This part closes the open end of a ball valve's body, backs one of the two seats and takes the copper tube on that side. The valve carries drinking water and is soldered in by torch.

Distances are from the end face of the body, positive toward the tube:

- Body: face 30 mm across, tapped M26 × 1, 7.5 mm deep. The thread is sealed and locked with a high-strength anaerobic for drinking water and 230 °C.
- Ball: 24.5 mm diameter, centre at −12.5; it turns and must not touch this part.
- Seat: PTFE ring, 20 mm outside, 15 mm bore, 3.3 mm thick, back face at −1.0. Its position sets the squeeze on the ball, so it must repeat without adjustment.
- Tube: socket 15.93 to 16.03 mm bore, at least 12.7 mm deep; the passage may not be under 14.8 mm.
- Pressure: 41 bar working, 62 bar test.
- Tightened with an ordinary spanner.
- Quantity: 60,000 a year.

A 30 mm flange, 2 mm thick, runs metal to metal on the body's face, so the seat floor always ends at −1.0. Shoulder, thread and seat pocket are turned in one chucking to keep them true to each other.

The blank is hot forged in lead-free brass C46500 along its axis, with a hollow sunk from each side. The hexagon, 22 mm across flats at the flange, comes from the die with 2° of draft and needs no milling. The socket narrows with the same draft to 20 mm at its mouth, which leaves a 2 mm wall.

The spigot is 6.5 mm long, 1 mm short of the tapped depth, so the flange seats first. Its mouth opens to 22.6 mm; the ball is 21.4 mm across at that plane. At 62 bar the thrust over the thread is 6.2 × 531 = 3,290 N. On the 161 mm² behind the thread relief that makes 20 MPa.

The model, in CadQuery:

```python
"""End cap. z = 0 is the end face of the body, and z runs toward the tube; END, BODY_FACE and POCKET_Y are measured from the centre of the ball."""

from math import cos, radians, sin, tan
import cadquery as cq

END = 29.5
CUP_D = 20.6
CUP_BORE, CUP_DEPTH = 16.0, 13.0  # ASME B16.22 solder cup for 1/2 in tube
PORT = 15.0  # full port
EDGE = 0.3  # small chamfers
LEAD = 0.6
RELIEF = 1.5
RELIEF_DEPTH = 0.7
BARREL_D = 30.0
BODY_FACE, BLEND = 12.5, 1.5
CAP_THREAD = 26.0
POCKET_D, POCKET_Y = 20.0, (8.0, 11.5)  # mouth and floor of each seat pocket
CAP_L, CAP_FLANGE, CAP_DRAFT = END - BODY_FACE, 2.0, 2
CAP_AF = 22.0
CAP_HEX_END = 8.5
CAP_CORNER = 2.5
CAP_SPIGOT, CAP_MOUTH = 6.5, 22.6


def cup_edge(outside, end, way):
    """(r, height) round the chamfer on the outside of a solder cup whose mouth lies at `end` and looks toward `way`."""
    r = outside / 2 - EDGE
    return [(r, end), (r + 1, end), (r + 1, end - way)][::way]


def cap_hexagon():
    """The forged spanner flats of the end cap, on its flange."""
    corner = CAP_AF / 2 / cos(radians(30))
    flats = (
        cq.Workplane("XY", origin=(0, 0, CAP_FLANGE))
        .polyline([(corner * cos(radians(a)), corner * sin(radians(a))) for a in range(0, 360, 60)])
        .close()
        .extrude(CAP_HEX_END - CAP_FLANGE, taper=CAP_DRAFT)
        .edges("not #Z").fillet(CAP_CORNER)
        .faces(">Z").edges().fillet(EDGE)
    )
    flange = cq.Workplane("XY").circle(BARREL_D / 2).extrude(CAP_FLANGE)
    inside = BARREL_D / 2 - 1
    foot = cq.selectors.BoxSelector(
        (-inside, -inside, CAP_FLANGE - 0.5), (inside, inside, CAP_FLANGE + 0.5), boundingbox=True
    )
    return flats.union(flange).edges(foot).fillet(BLEND)


def cup_radius(z):
    """The outside of the cap's cup, which narrows by the forging draft."""
    return CUP_D / 2 - (z - CAP_HEX_END) * tan(radians(CAP_DRAFT))


r, root = CAP_THREAD / 2, CAP_THREAD / 2 - RELIEF_DEPTH
mouth, floor = POCKET_Y[0] - BODY_FACE, POCKET_Y[1] - BODY_FACE
cap = (
    cq.Workplane("XZ")
    .polyline([(0, -CAP_SPIGOT), (r - LEAD, -CAP_SPIGOT), (r, LEAD - CAP_SPIGOT), (r, -RELIEF), (root, -RELIEF), (root, 0),
               (CUP_D / 2, 0), (CUP_D / 2, CAP_HEX_END), (cup_radius(CAP_L), CAP_L), (0, CAP_L)])
    .close()
    .revolve(360, (0, 0), (0, 1))
    .union(cap_hexagon())
)

# room for the ball, seat pocket, port and solder cup
room = (
    cq.Workplane("XZ")
    .polyline([(0, -CAP_SPIGOT), (CAP_MOUTH / 2, -CAP_SPIGOT), (POCKET_D / 2, mouth), (POCKET_D / 2, floor), (PORT / 2, floor),
               (PORT / 2, CAP_L - CUP_DEPTH), (CUP_BORE / 2, CAP_L - CUP_DEPTH), (CUP_BORE / 2, CAP_L - EDGE),
               (CUP_BORE / 2 + EDGE, CAP_L), (0, CAP_L)])
    .close()
    .revolve(360, (0, 0), (0, 1))
)
chamfer = (
    cq.Workplane("XZ")
    .polyline(cup_edge(2 * cup_radius(CAP_L), CAP_L, 1))
    .close()
    .revolve(360, (0, 0), (0, 1))
)

result = cap.cut(room).cut(chamfer)
```
